City traffic scrapes the rear corners of delivery three-wheelers, so fleets want this left rear body panel as a cheap spare that changes with hand tools. Measure from the point on the road under the rear axle. The tyre is 473 mm in diameter and 120 mm wide, its centre 236 mm up and 515 mm to the left, and it rises another 46 mm over bumps. The panel fills the space from the sill's end, 335 mm ahead, to the tail panel, and up to the belt line at 815 mm. Its upper front edge follows a slanting steel hoop, which has three M5 tapped tabs behind the panel. A stick-on tail lamp needs its lead brought through at 733 mm. Inside, a steel floor ends 3 mm short of the panel at 595 mm, and sealant fills that joint and the seams to the neighbouring panels. 200 a year, in all weathers.

At this volume a large moulding tool is out, so the panel is vacuum-formed from 4 mm ABS sheet, which thins to about 3 mm as it is drawn, and trimmed on the router. It stays black and unpainted, because scratches then show less and the spare costs less. But bare ABS turns chalky and brittle in sunlight and wouldn't last in all weathers, so the sheet has a co-extruded layer of black ASA, which withstands the sun, on its outer face. The layer takes some 0.3 mm of the sheet's 4 mm, and thins with it to about 0.2 mm. The sheet has to go into the forming machine with this face toward the panel's outside.

The wheel arch decides the shape. At full bump the tyre's top reaches about 519 mm. I centre the arch 250 mm up and give its edge a radius of about 276 mm, which leaves some 7 mm. Round the arch the surface flares out by about 45 mm, and more toward the rear. The flare covers part of the tyre and stiffens an edge that would otherwise flap.

Three 5.5 mm holes take the M5 screws, and one of 10 mm passes the lamp's lead. The screws all lie along the hoop, and the panel reaches over 300 mm behind the nearest one, so the sealant at the floor's edge and in the seams has to hold its rear half off the tyre. Whoever changes the panel cuts all these joints with a knife and must seal them afresh. The outer edges stand back 1.5 mm from their seams, so neighbouring panels don't touch.

CAD program (CadQuery, mm):

```python
"""Rear wing left, drawn as the right one and mirrored.

The solid's origin lies 480 mm to the left of the brief's datum and 520 mm up. x runs roughly forward, y down and z outward, the way the panel leaves its tool.
"""

import math
import cadquery as cq

TUMBLE, HOOP_Y = 5, 515
HOOP_W = 50
HOOP_T = 30
HOOP_EDGE = 4
HOOP = [(348, 341, 190), (1079, 341, 200), (1420, 891, 380), (1180, 1324, 700), (775, 1613, 200), (-85, 1613, 290), (-140, 1067, 220)]  # corners of the centre line: x, v, bend radius
SKIN, SEAM = 3, 1.5  # wall as formed, of which the outer 0.2 is ASA; each edge stands back from its seam by so much
TAIL = [
    (214, (-372, 0), (-366, 200), (-335, 365), (-240, 456), (-60, 470), (150, 470), (380, 460)),
    (245, (-376, 0), (-370, 200), (-340, 375), (-244, 474), (-60, 492), (150, 494), (380, 491)),
    (300, (-378, 0), (-372, 200), (-342, 378), (-245, 478), (-60, 496), (150, 498), (380, 498)),
    (450, (-362, 0), (-356, 195), (-322, 365), (-228, 463), (-60, 484), (150, 485), (380, 485)),
    (560, (-335, 0), (-328, 190), (-292, 355), (-198, 452), (-50, 477), (150, 476), (380, 475)),
    (700, (-322, 0), (-315, 188), (-278, 348), (-186, 444), (-45, 467), (150, 463), (380, 463)),
    (775, (-312, 0), (-305, 186), (-268, 343), (-178, 437), (-42, 460), (150, 457), (380, 456)),
    (825, (-272, 0), (-265, 180), (-232, 330), (-152, 424), (-36, 450), (150, 452), (380, 452)),
]
ARCH_Z, ARCH_R, FLARE_R, FLARE_OUT = 250, 276, 345, 48
BELT_Z, SILL_LOW_Z, SILL_X = 815, 230, 335
TAIL_LOW_Z = 315
PLATE_PAD = (-316, 175, 555, 715)  # flat for the number plate: x, half width, from and to
TAB, TAB_HOLE = (35, 30, 6), 23  # a tab's length, width and thickness; its hole from the welded end
TAB_BEVELS = {"Tab A": 4, "Tab B": 15, "Tab C": 27, "Tab D": 37}


def sin(a):
    return math.sin(math.radians(a))


def cos(a):
    return math.cos(math.radians(a))


def tan(a):
    return math.tan(math.radians(a))


SIDE = cq.Plane((0, -HOOP_Y, 0), (1, 0, 0), (0, -cos(TUMBLE), sin(TUMBLE)))


def within(edges, gap):
    """The face that stands back by gap from a ring of curves, which runs anticlockwise."""
    inward = lambda way: cq.Vector(-way.y, way.x, 0)
    corners = []
    for a, b in zip(edges[-1:] + edges[:-1], edges):
        u, v = a.tangentAt(1), b.tangentAt(0)
        corners.append(b.positionAt(0) + inward(u + v) * (gap / (1 + u.dot(v))))
    ring = []
    for e, start, end in zip(edges, corners, corners[1:] + corners[:1]):
        inner = [e.positionAt(t) + inward(e.tangentAt(t)) * gap for t in steps(0, 1, 1 + int(e.Length() / 20))[1:-1]]
        ring.append(cq.Edge.makeSpline([start, *inner, end], tangents=[e.tangentAt(0), e.tangentAt(1)], scale=False))
    return cq.Face.makeFromWires(cq.Wire.assembleEdges(ring))


def bends(corners):
    """For each corner of a convex ring: the bend's centre and radius, and the outward normals before and after it."""
    ways = [cq.Vector(b[0] - a[0], b[1] - a[1], 0).normalized() for a, b in zip(corners, corners[1:] + corners[:1])]
    out = []
    for (x, y, r), a, b in zip(corners, ways[-1:] + ways, ways):
        n, m = (a.y, -a.x), (b.y, -b.x)
        k = r / (1 + a.dot(b))
        out.append((x - k * (n[0] + m[0]), y - k * (n[1] + m[1]), r, n, m))
    return out


HOOP_BENDS = bends(HOOP)


def off_hoop(x, v):
    """How far a point of the side frame lies outside the hoop's centre line."""
    far = []
    for cx, cy, r, n, m in HOOP_BENDS:
        dx, dy = x - cx, v - cy
        far.append(dx * m[0] + dy * m[1] - r)
        if n[0] * dy - n[1] * dx > 0 > m[0] * dy - m[1] * dx:
            far.append(math.hypot(dx, dy) - r)
    return max(far)


def curve(knots, rows, at):
    """A smooth curve through rows of numbers, one row at each knot."""
    k = min(max(sum(knot <= at for knot in knots) - 1, 0), len(knots) - 2)
    lo, hi, h = max(k - 1, 0), min(k + 2, len(knots) - 1), knots[k + 1] - knots[k]
    t, u, v = (at - knots[k]) / h, h / (knots[k + 1] - knots[lo]), h / (knots[hi] - knots[k])
    return [b + t * t * (3 - 2 * t) * (c - b) + t * (1 - t) ** 2 * u * (c - a) + t * t * (t - 1) * v * (d - b) for a, b, c, d in zip(rows[lo], rows[k], rows[k + 1], rows[hi])]


def ease(t):
    t = min(max(t, 0), 1)
    return t * t * (3 - 2 * t)


def waterline(rows, s, z):
    """x and y on a body drawn in waterlines; s below zero is the right side."""
    flat = curve([r[0] for r in rows], [sum(r[1:], ()) for r in rows], z)
    half = list(zip(flat[::2], flat[1::2]))
    return curve(range(1 - len(half), len(half)), [(x, -y) for x, y in half[:0:-1]] + half, s)


def root(f, a, b):
    """Where f changes its sign between a and b."""
    low = f(a) > 0
    for _ in range(24):
        a, b = ((a + b) / 2, b) if (f((a + b) / 2) > 0) == low else (a, (a + b) / 2)
    return a


def steps(a, b, n):
    return [a + (b - a) * k / n for k in range(n + 1)]


def tail(s, z):
    x, y = waterline(TAIL, -s, z)
    flare = (FLARE_OUT + 22 * ease((-x - 80) / 200)) * ease((FLARE_R - math.hypot(x, z - ARCH_Z)) / (FLARE_R - ARCH_R + 12))
    pad_x, half, low, high = PLATE_PAD
    x += (pad_x - x) * ease((half + 70 - abs(y)) / 60) * ease((z - low + 70) / 50) * ease((high + 60 - z) / 40)
    return x, y - math.copysign(flare, s) * ease(abs(s) - 1.5), z


def touch(a, b, deep=0):
    """The plane that touches the tail at (a, b), so deep below it; its z points outward."""
    e = 0.002
    along = cq.Vector(tail(a + e, b)) - cq.Vector(tail(a - e, b))
    up = along.cross(cq.Vector(tail(a, b + e)) - cq.Vector(tail(a, b - e))).normalized()
    return cq.Plane(cq.Vector(tail(a, b)) - up * deep, along, up)


def below(a, b, deep):
    e = 0.002
    p, q, r = cq.Vector(tail(a, b)), cq.Vector(tail(a + e, b)), cq.Vector(tail(a, b + e))
    return p - (q - p).cross(r - p).normalized() * deep


def seen(origin, pull, x_dir):
    pull = cq.Vector(pull).normalized()
    x_dir = cq.Vector(x_dir)
    return cq.Plane(origin, x_dir - pull * pull.dot(x_dir), pull)


# the part of the tail that the wing is cut from, in a frame whose z is the way it leaves its tool
ACROSS, UP = steps(1.8, 5.95, 56), steps(215, 835, 44)
WING = seen((0, -480, 520), (-0.2, -1, 0.12), (1, 0, 0))


def wing_face(deep):
    rows = [cq.Wire.assembleEdges([cq.Edge.makeSpline([WING.toLocalCoords(below(a, b, deep)) for a in ACROSS], parameters=ACROSS)]) for b in UP]
    return cq.Workplane(obj=cq.Solid.makeLoft(rows)).faces("%BSPLINE").val()


def outline(seams, deep=SKIN, gap=SEAM):
    """The face that the seams enclose, seen along z. Each seam is a run of places (a, b) that starts where the last one ends."""
    edges = []
    for seam, after in zip(seams, seams[1:] + seams[:1]):
        run = [*seam, after[0]]
        places = [p for i in range(len(run) - 1) for p in (run[i], curve(range(len(run)), run, i + 0.5))] + run[-1:]
        points = [WING.toLocalCoords(below(a, b, deep)) for a, b in places]
        edges.append(cq.Edge.makeSpline([cq.Vector(p.x, p.y, 0) for p in points]))
    return within(edges, gap)


def cut_from(outline, outer=0, inner=SKIN):
    """The part of the tail that lies within the outline, from one depth to another."""
    blank = cq.Solid.extrudeLinear(outline.moved(cq.Location((0, 0, -600))), cq.Vector(0, 0, 1200))
    pieces = blank.split(wing_face(outer), wing_face(inner)).Solids()
    return cq.Workplane(obj=min(pieces, key=lambda s: s.Volume()))  # the skin is by far the smallest piece


def meets_hoop(z, a, b, gap=1):
    """The place at the height z where the tail runs into the right hoop, between a and b."""
    def off(s):
        p = SIDE.toLocalCoords(below(s, z, SKIN))
        return max(off_hoop(p.x, p.y) - HOOP_W / 2, -p.z - HOOP_T / 2) - gap
    return root(off, a, b), z


X = cq.Vector(1, 0, 0)
Y = cq.Vector(0, 1, 0)
Z = cq.Vector(0, 0, 1)


def on_tail(x, z):
    return root(lambda s: tail(s, z)[0] - x, 1.5, 6), z


def off_tube(point):
    """How far a point lies from the right hoop's tube."""
    p = SIDE.toLocalCoords(point)
    a, b = abs(off_hoop(p.x, p.y)) - HOOP_W / 2 + HOOP_EDGE, abs(p.z) - HOOP_T / 2 + HOOP_EDGE
    return math.hypot(max(a, 0), max(b, 0)) + min(max(a, b), 0) - HOOP_EDGE


def tab_seat(inside, edge, deep=SKIN):
    """The seat of the screw of a tab that lies behind the panel and butts against the right hoop, on the line between two places of the panel: its middle and the way outward."""
    length, width, thick = TAB
    line = lambda t: [a + (b - a) * t for a, b in zip(inside, edge)]
    a, b = line(root(lambda t: off_tube(below(*line(t), deep)) - length / 2, 0, 1))
    plane, middle = touch(a, b, deep), -thick / 2
    away = lambda p: cq.Vector(*[off_tube(p + e * 0.1) - off_tube(p - e * 0.1) for e in (X, Y, Z)]).normalized()
    plane = seen(plane.origin, plane.zDir, away(plane.origin))
    for _ in range(3):
        end = root(lambda x: off_tube(plane.toWorldCoords((x, 0, middle))) - 1, 0, -length)
        wall = away(plane.toWorldCoords((end, 0, middle)))
        plane = seen(plane.origin, plane.zDir, wall)
    lean = math.degrees(wall.getAngle(plane.zDir)) - 90
    bevel = min(TAB_BEVELS.values(), key=lambda k: abs(k - abs(lean)))
    slope = math.copysign(tan(bevel), lean)
    da, db = (2 / (cq.Vector(tail(a + e, b + f)) - cq.Vector(tail(a, b))).Length * 0.01 for e, f in ((0.01, 0), (0, 0.01)))
    near = lambda d: [plane.toLocalCoords(below(a + i * da, b + j * db, d)) for i in range(-14, 15) for j in range(-14, 15)]
    middle += min(q.z for q in near(deep) if 0 < q.x - end < length and abs(q.y) < width / 2 + 1) - 0.05
    end = root(lambda x: min(off_tube(plane.toWorldCoords((x + z * slope, y, middle + z))) for y in steps(-width / 2, width / 2, 4) for z in steps(-thick / 2, thick / 2, 4)), 0, -length)
    seat = max(q.z for q in near(deep - SKIN) if math.hypot(q.x - end - TAB_HOLE, q.y) < 6) + 0.04
    return plane.toWorldCoords((end + TAB_HOLE, 0, seat)), plane.zDir


TAIL_LEAD = touch(2.5, 733)
SEATS = [tab_seat((3.8, z), meets_hoop(z, 3, 6.3)) for z in (620, 720)] + [tab_seat(on_tail(310, 290), meets_hoop(372, 3, 6.3))]
WING_BORES = [(*seat, 5.5, 8) for seat in SEATS] + [(TAIL_LEAD.origin, TAIL_LEAD.zDir, 10, 8)]  # middle, way outward, diameter, depth


def wing_outline():
    edge = [meets_hoop(z, 3, 6.3) for z in (347, 360, 378, 400, 426, 458, *steps(500, BELT_Z, 6))]
    start, end = math.degrees(math.asin((TAIL_LOW_Z - ARCH_Z) / ARCH_R)), math.degrees(math.asin((SILL_LOW_Z - ARCH_Z) / ARCH_R))
    arch = [on_tail(ARCH_R * cos(a), ARCH_Z + ARCH_R * sin(a)) for a in steps(180 - start, end, 14)]
    return outline([
        edge[:-1],
        [(s, BELT_Z) for s in steps(edge[-1][0], 2, 4)[:-1]],
        [(2, z) for z in (BELT_Z, 770, 700, 560, 440)],
        [(2, TAIL_LOW_Z)],
        arch[:-1],
        arch[-1:],
        [on_tail(SILL_X, z) for z in (SILL_LOW_Z, 260, 290, 320)],
    ])


def make_rear_wing_right():
    wing = cut_from(wing_outline())
    for at, out, d, depth in WING_BORES:
        top = WING.toLocalCoords(at + out)
        along = WING.toLocalCoords(at) - top
        wing = wing.cut(cq.Workplane(obj=cq.Solid.makeCylinder(d / 2, depth, top, along)))
    return wing


part = make_rear_wing_right()

result = part.mirror("XZ")
```
